This link carries the push from a gripper's slider to one jaw. It turns on the slider's 4 mm pin and holds a second 4 mm pin, 42.8 mm away, that turns in the jaw. In the link's own plane, an obstacle is in the way: a fixed cap with a round end of 6.75 mm radius. When the jaws are shut, the cap's centre lies 15.2 mm along the line between the pins and 10.5 mm to one side. The push is 7 N in use and 29 N when someone forces the control. The arm is an indoor kit with two links in each, or 40,000 a year.

A straight link, 13 mm wide, would overlap the cap by 2.7 mm with the jaws shut, just when they should squeeze. Making it narrower would thin the wood round the pins. I keep the width and bow the link 4.5 mm away from the cap, which leaves 1.3 mm of air.

The bow adds bending: 29 N x 4.5 mm = 130 N mm on a section of 13 x 3 mm. With the direct push that comes to about 2.3 MPa, so 3 mm plywood is plenty.

The outline is a constant-width arc with round ends, cut by the router in one smooth pass with no inside corners. The two holes differ on purpose. At the slider the hole is 4.3 mm and runs on its pin. At the other end it is 4.1 mm, because the link's own pin is glued there and turns in the jaw.

The model, in build123d:

```python
"""Jaw link. Turns on the slider's pin at the origin; its own pin is glued in the far end."""

import math
from build123d import *

PLY = 3
RELIEF = 0.8
LEAD = 0.3  # lead-in on dowels and at the mouths of their holes
DOWEL = 4
GLUED, RUNNING = 0.1, 0.3  # a hole over its pin
JAW_X, SLIDER_X, PIN_Y = -78.5, -58.5, 9.5
JAW_PIN_AT = (-14, 26)
JAW_LINK_W, JAW_LINK_BOW = 13, 4.5  # the bow takes the link round the jaw pins' cap when the jaws squeeze
JAW_PIN = (JAW_X + JAW_PIN_AT[0], PIN_Y + JAW_PIN_AT[1])
JAW_LINK_L = math.dist((SLIDER_X, PIN_Y), JAW_PIN)


def inside_corners(sketch):
    """The centre of a relief for each square inside corner of a sketch."""
    face, centres = sketch.face(), []
    edges = [edge for edge in face.edges() if not edge.is_closed]
    for corner in map(Vector, face.vertices()):
        ways = [(edge % end) * (1 - 2 * end) for edge in edges for end in (0, 1) if (edge @ end - corner).length < 1e-4]
        if len(ways) == 2 and abs(ways[0].dot(ways[1])) < 0.3:
            between = (ways[0] + ways[1]).normalized()
            if not face.is_inside(corner + between * 0.1):
                centres.append(corner + between * 0.95 * RELIEF)
    return centres


def panel(sketch, holes=(), thickness=PLY):
    """A routed piece: its sketch with the inside corners relieved, extruded; then its holes, as (diameter, places), with their lead-in."""
    reliefs = inside_corners(sketch)
    with BuildPart() as piece:
        with BuildSketch():
            add(sketch)
            if reliefs:
                with Locations(*reliefs):
                    Circle(RELIEF, mode=Mode.SUBTRACT)
        extrude(amount=thickness)
        for d, places in holes:
            with Locations(*[(x, y, thickness) for x, y in places]):
                CounterSinkHole(d / 2, d / 2 + LEAD, counter_sink_angle=90)
    return piece.part


with BuildSketch() as sketch:
    with BuildLine(mode=Mode.PRIVATE) as spine:
        ThreePointArc((0, 0), (JAW_LINK_L / 2, -JAW_LINK_BOW), (JAW_LINK_L, 0))
    SlotArc(spine.edge(), JAW_LINK_W)

result = panel(sketch.sketch, [(DOWEL + RUNNING, [(0, 0)]), (DOWEL + GLUED, [(JAW_LINK_L, 0)])])
```
